A rotor hub sits on its mast between two tapers. The lower one belongs to the mast. Yours is the upper one, a loose piece that centres the hub and passes the nut's force to it.

Heights count from the hub's top face.
- The hub's seat is 68 mm wide at the top and narrows downward at 15° a side, 14 deep.
- The mast is 50 across there, with an M50 x 1.5 thread above. Its spline, 59.5 across, ends 15 below the datum.
- The nut is 70 across. It must press on your part and never touch the hub.

In flight the rotor's lift, up to 14 kN, pushes the hub up against this piece, on top of the nut's preload. It stands in the rain. 24 a year.

The piece is round all over, so it is turned from thick tube. Stainless 304 needs no coating, which would wear off a taper that is clamped and loosened.

Its outside follows the hub's seat at 15° a side, from 68 down to 61 over 13 mm. Ending 1 short of the seat's depth keeps it from bottoming, and leaves 2 above the spline. A plain collar stands 4 above the hub, so the nut meets this ring first and all its force goes into the taper.

The bore is 50.05: it slips over the thread, yet keeps the ring central.

Seen from above, the taper covers 706 mm². Lift of 14 kN presses on it with 20 MPa, which leaves plenty for the preload.

The part in FreeCAD (millimetres):

```python
"""Hub cone. z = 0 is the top of the hub."""

import math
import FreeCAD as App
import Part
from FreeCAD import Vector


def tan(angle):
    return math.tan(math.radians(angle))


MAST_THREAD = 50
CONE_D = 68
CONE_H = 14
CONE_ANGLE = 15
CONE_PROUD = 4

CONE_SMALL = round(CONE_D - 2 * CONE_H * tan(CONE_ANGLE), 1)

bottom = Vector(0, 0, 1 - CONE_H)
cone = Part.makeCone(CONE_SMALL / 2 + tan(CONE_ANGLE), CONE_D / 2, CONE_H - 1, bottom)
cone = cone.fuse(Part.makeCylinder(CONE_D / 2, CONE_PROUD))

# The bore runs past both ends
bore = Part.makeCylinder((MAST_THREAD + 0.05) / 2, CONE_H + CONE_PROUD + 1, bottom - Vector(0, 0, 1))

result = cone.cut(bore).removeSplitter()
Part.show(result)
```
